- Dark pane on the right of a drone's nose, seen from the front. It covers a camera's 22 mm opening and the seam between the top and belly shells.
- Datum: the seam's front end. The seam runs level for 192 mm.
- Above it a flat facet rises about 480 mm to a point; below it another drops 178 mm to a point. The surface turns by 25° across the seam.
- The facets' other edges are rounded at 20 mm. At the rear this leaves the upper one flat to 185 mm along at the seam and 150 mm along at 305 mm up, and the lower one to 184 mm at the seam and 158 mm at 88 mm down.
- The camera looks out square to the upper facet, 118 mm along the seam and 130 mm up. Its lens is 9 mm across and ends flush with the pane's outside.
- A nose band laps over the front edge and leaves 2.45 mm above the facet.
- Rain, soot, grit and knocks.
- 60 a year.

A knock on the nose shouldn't shatter the pane, so it is tinted polycarbonate rather than acrylic. At 2 mm it fits under the nose band with room for adhesive.

One sheet covers both facets, so the seam has no open edge here. The sheet is routed flat, as a laser would char polycarbonate, and bent hot over a form by 25°, with a 10 mm inside radius. A mould would be hard to justify for 60 a year.

Along the seam the pane runs from 11 to 181 mm, short of both ends. It reaches 305 mm up and 88 mm down, and narrows both ways as the facets do. Its rear edge keeps to the flat, which ends just under 182 mm along at 8 mm below the seam, where the pane begins to narrow. The top rear corner is at 150 mm along. At 158 mm it would run nearly 8 mm onto the shell's rounded edge, stand 1.6 mm off the shell and let rain and grit in behind.

The lens passes through a 10 mm hole, which leaves 0.5 mm all round for the pane's position. The camera therefore looks through air, and scratches or soot on the pane don't blur it.

The model, in CadQuery:

```python
"""Right cheek. The origin is the seam's front end, with X along the seam (here called the chine), Y up the upper facet and Z outward.
The points from NOSE to POD_HEART are in the drone's own axes, and only set the angle of the bend."""

from math import cos, sin, tan
import cadquery as cq

CHINE_Z = 510
NOSE = (138, -742, CHINE_Z)
CHEEK = (302, -642, CHINE_Z)
CROWN = (158, -499, 966)
CHIN = (251, -667, 332)
POD_HEART = (0, 0, 600)
CHEEK_T = 2
CHEEK_BEND = 10
CHEEK_UPPER = [(11, 8), (181, 8), (150, 305), (89, 287)]  # along the chine, and away from it; the rear edge keeps to the shell's flat
CHEEK_LOWER = [(11, 8), (181, 8), (158, 88), (78, 88)]
CAMERA_AT = (118, 130)
LENS_D = 9


def facet(*corners):
    """The outward normal of a pod facet through three corners."""
    a, b, c = (cq.Vector(*corner) for corner in corners)
    normal = (b - a).cross(c - a).normalized()
    return normal if normal.dot(a - cq.Vector(*POD_HEART)) > 0 else -normal


UPPER_CHEEK = facet(NOSE, CHEEK, CROWN)
LOWER_CHEEK = facet(NOSE, CHEEK, CHIN)
CHEEK_FOLD = UPPER_CHEEK.getAngle(LOWER_CHEEK)  # radians


def chine_fold(angle, thickness, radius, leg, start, end):
    """A sheet folded over the chine (the X axis): one leg on z = 0, the other down behind it; radius is inside the bend."""
    c, s = cos(angle), sin(angle)
    corner = -thickness * tan(angle / 2)
    middle = (start + end) / 2
    return (
        cq.Workplane("YZ")
        .workplane(offset=start)
        .polyline([
            (-leg * c, -leg * s),
            (0, 0),
            (leg, 0),
            (leg, thickness),
            (corner, thickness),
            (-leg * c - thickness * s, -leg * s + thickness * c),
        ])
        .close()
        .extrude(end - start)
        .edges(cq.selectors.NearestToPointSelector((middle, 0, 0)))
        .fillet(radius)
        .edges(cq.selectors.NearestToPointSelector((middle, corner, thickness)))
        .fillet(radius + thickness)
    )


def make_right_cheek():
    start, end = (x for x, _ in CHEEK_UPPER[:2])
    leg = max(y for _, y in CHEEK_UPPER) + 10
    cheek = chine_fold(CHEEK_FOLD, CHEEK_T, CHEEK_BEND, leg, start, end)
    lower_plane = cq.Plane(
        origin=(0, 0, 0), xDir=(1, 0, 0), normal=(0, sin(CHEEK_FOLD), -cos(CHEEK_FOLD))
    )
    for plane, outline in ((cq.Plane.XY(), CHEEK_UPPER), (lower_plane, CHEEK_LOWER)):
        blank = cq.Workplane(plane).polyline(outline).close().extrude(CHEEK_T + 1, both=True)
        waste = (
            cq.Workplane(plane)
            .center(0, outline[0][1])
            .rect(2 * end, leg, centered=False)
            .extrude(CHEEK_T + 1, both=True)
            .cut(blank)
        )
        cheek = cheek.cut(waste)
    return (
        cheek.copyWorkplane(cq.Workplane("XY", origin=(0, 0, CHEEK_T)))
        .pushPoints([CAMERA_AT])
        .hole(LENS_D + 1, CHEEK_T)
    )


result = make_right_cheek()
```
